- A cable harness rises through a slot in a robot's turning column plate. This part closes the slot round it.
- Datum: the plate's top face at its rim, on the slot's centre line. The plate is 35 mm thick, with a rim radius of 350 mm.
- The slot is 76 mm wide, open at the rim, and ends 90 mm inboard.
- The harness is 41 mm across, centred 60 mm inboard.
- A cable distributor stands on top. Its body is 96 mm along the slot and 80 mm across, its foot 26 × 124 mm, and both are centred between its two screws. It shares two M6 threads in the plate, 38 mm inboard and 52 mm either side of the centre line.
- The harness must not work its way out through the open end.
- Load: cable drag only. Dust and chips fall from above.
- One per robot, 100 robots a year.

The slot must be closed on two faces, the top and the rim, so the cover needs two faces as well. One piece of 3.04 mm S235 sheet, laser-cut with one lip bent down, gives both.

The top is 126 mm wide and laps the plate by 25 mm on each side of the slot. It runs 6 mm past the slot's inner end. The lip is flat and the rim round, so it hangs 7 mm outside the rim at the middle and 13 mm at its ends. It reaches 33 mm below the plate's top and so screens almost the whole 35 mm mouth, though the gap behind it stays open at the ends and below.

A window of 52 × 68 mm with 15 mm corners lets the harness through and stays inside the slot's width. The distributor's body stands over it and keeps chips out. Their inner edges are flush, so before the screws are tightened the cover is pushed outboard and the distributor inboard, which laps them by up to 0.6 mm. Two 6.6 mm holes line up with the plate's threads, so the distributor's own screws hold the cover.

The part in CadQuery (millimetres):

```python
"""Slot cover. The origin lies on the plate's top face, on the slot's centre line, 38 mm inboard of the rim and midway between the threads; X points outward and Z up."""

import cadquery as cq

CLEAR = {3: 3.4, 4: 4.5, 5: 5.5, 6: 6.6, 8: 9, 10: 11, 12: 13.5, 16: 17.5, 20: 22, 24: 25}
COVER_T = 3.04
SPLITTER_SPOTS = [(0, -52), (0, 52)]

SLOT_COVER, SLOT_COVER_LIP, SLOT_BEND, SLOT_WINDOW = (-58, 41, 126), 36, 4, (52, 68, 15, -22)

x0, x1, width = SLOT_COVER
inner = x1 + SLOT_BEND
outer = inner + COVER_T
# The flange bends down a right angle; its length is measured from the cover's top.
lip_end = COVER_T - SLOT_COVER_LIP

cover = (
    cq.Workplane("XZ")
    .moveTo(x0, 0)
    .lineTo(x1, 0)
    .tangentArcPoint((inner, -SLOT_BEND), relative=False)
    .lineTo(inner, lip_end)
    .lineTo(outer, lip_end)
    .lineTo(outer, -SLOT_BEND)
    .tangentArcPoint((x1, COVER_T), relative=False)
    .lineTo(x0, COVER_T)
    .close()
    .extrude(width / 2, both=True)
)

window_length, window_width, window_radius, window_x = SLOT_WINDOW
window = (
    cq.Workplane("XY")
    .center(window_x, 0)
    .rect(window_length, window_width)
    .extrude(COVER_T)
    .edges("|Z")
    .fillet(window_radius)
)

result = (
    cover.cut(window)
    .faces(">Z")
    .workplane(origin=(0, 0, 0))
    .pushPoints(SPLITTER_SPOTS)
    .hole(CLEAR[6])
)
```
